This cover closes the motor bay in the side of a robot's forearm against weld dust and spatter, to IP54, and comes off for service. The forearm's axis is x. The joint is a flat face that starts at x = 190, y = -44 and leans outward by 12 degrees towards the front. Along it, from that start, the bay's opening runs from 24 to 266 mm and is 103 mm high; eight M4 threads lie at 62, 120, 182 and 240 mm, 57 mm above and below the middle. Two eight-sided motors, 50 mm across, stand partly outside the joint, with axes at y = -63 and z = ±25.5 from x = 296 to 420. Their sockets reach y = -100. It carries no load except knocks, and 3,000 are wanted each year.

The joint leans but the motors do not, so the cover is a wedge: its outer face lies parallel to the forearm at y = -113, about 56 mm above the joint at the rear and 9 mm at the front. With a 4 mm roof, 9 mm stays free over the sockets for plugs and wires. Beside the motors' rear ends the side walls as cast would leave only 0.2 mm, and a sand-cast wall can stray by 1 mm. So both inner walls are milled back to 51.5 mm from the middle, from 100 to 150 mm along the joint and 8 mm up from its face; that leaves 1 mm beside the motors, and 1.5 mm of metal to the nearest screw pockets.

A356-T6, sand-cast, gives this tapered shell a rim about 10 mm wide beside the opening, enough for sealant and screws, and stands up to spatter and knocks. The sides lean inward towards the roof, so the shell draws from its mould. The joint face is milled flat.

The screws go through the rim in 8 mm pockets milled into the sides, with 5 mm of metal under each head, so the heads stay within the rim's outline. Their outer edges still stand out of the leaning sides, by 0.8 to 1.6 mm, where a cable could catch.

The model, in CadQuery:

```python
"""Motor cover.

Drawn in the frame of the joint, here called the seam: the origin is the joint's start, x runs along it to the front, y is the forearm's z, and z points outward.
"""

import math
import cadquery as cq

STOCK = 2
CLEAR = {2: 2.4, 2.5: 2.9, 3: 3.4, 4: 4.5, 5: 5.5, 6: 6.6, 8: 9, 10: 11, 16: 18}
SEAM_Y, SEAM_ANGLE = -44, math.radians(12)
BAY = 51.5
COVER_Y = -113
SCREW_X, SCREW_Y = (62, 120, 182, 240), 57


def mirrored(half):
    """A closed outline from its half at v >= 0."""
    return half + [(x, -y, r) for x, y, r in reversed(half)]


def inset(points, by):
    """The outline moved inward; corner radii follow."""
    flat = [cq.Vector(x, y) for x, y, r in points]
    out = []
    for k, p in enumerate(flat):
        a, b = (p - flat[k - 1]).normalized(), (flat[(k + 1) % len(flat)] - p).normalized()
        q = p + cq.Vector(0, 0, 1).cross(a + b) * (by / (1 + a.dot(b)))
        out.append((q.x, q.y, points[k][2] - by))
    return out


def rounded(corners, rs):
    """A closed wire through the corners, each rounded to its radius."""
    arcs = []
    for k, (p, r) in enumerate(zip(corners, rs)):
        a, b = (corners[k - 1] - p).normalized(), (corners[(k + 1) % len(corners)] - p).normalized()
        half = a.getAngle(b) / 2
        arcs.append((p + a * (r / math.tan(half)), p + (a + b).normalized() * (r / math.sin(half) - r), p + b * (r / math.tan(half))))
    edges = []
    for (start, mid, end), following in zip(arcs, arcs[1:] + arcs[:1]):
        edges += [cq.Edge.makeThreePointArc(start, mid, end), cq.Edge.makeLine(end, following[0])]
    return cq.Wire.assembleEdges(edges)


def outline(level, points):
    return rounded([cq.Vector(x, y, level) for x, y, r in points], [r for x, y, r in points])


def cover_roof(points, less=0):
    """Corners on the motor cover's outer face, which is parallel to the forearm; in the seam's frame."""
    def rise(u):
        return (SEAM_Y - u * math.sin(SEAM_ANGLE) - COVER_Y - less) / math.cos(SEAM_ANGLE)

    return rounded([cq.Vector(x, y, rise(x)) for x, y, r in points], [r for x, y, r in points])


COVER_OUTLINE = mirrored([(294, 46, 8), (243, 61.5, 20), (55, 61.5, 20), (14, 40, 10)])
COVER_OPENING = mirrored([(266, 42, 6), (251, BAY, 6), (64, BAY, 10), (24, 32, 8)])
COVER_SCREWS = [(u, side * SCREW_Y) for u in SCREW_X for side in (1, -1)]

body_roof = mirrored([(290, 42, 7), (243, 54, 20), (104, 48, 20), (70, 28, 10)])
body = cq.Solid.makeLoft([outline(-STOCK, inset(COVER_OUTLINE, -0.4)), outline(3, COVER_OUTLINE), cover_roof(body_roof)], True)

room_roof = mirrored([(262, 39, 5), (243, 47, 6), (104, 44, 10), (74, 25, 8)])
room = cq.Solid.makeLoft([outline(-STOCK - 1, COVER_OPENING), cover_roof(room_roof, 4)], True)

# joint face
joint_face = cq.Workplane("XY", origin=(155, 0, -STOCK - 1)).box(340, 180, STOCK + 1, centered=(True, True, False))

# room for the motors: takes both side walls back, as wide as the forearm's bay
motor_room = (
    cq.Workplane("XY", origin=(125, 0, -1))
    .box(50, 2 * BAY, 9, centered=(True, True, False))
    .edges("|Z")
    .fillet(8)
)

# screws and screw pockets
screws = cq.Workplane("XY").pushPoints(COVER_SCREWS).circle(CLEAR[4] / 2).extrude(7)
screw_pockets = cq.Workplane("XY").workplane(offset=5).pushPoints(COVER_SCREWS).circle(8 / 2).extrude(36)

result = (
    cq.Workplane(obj=body)
    .cut(cq.Workplane(obj=room))
    .cut(joint_face)
    .cut(motor_room)
    .cut(screws)
    .cut(screw_pockets)
)
```
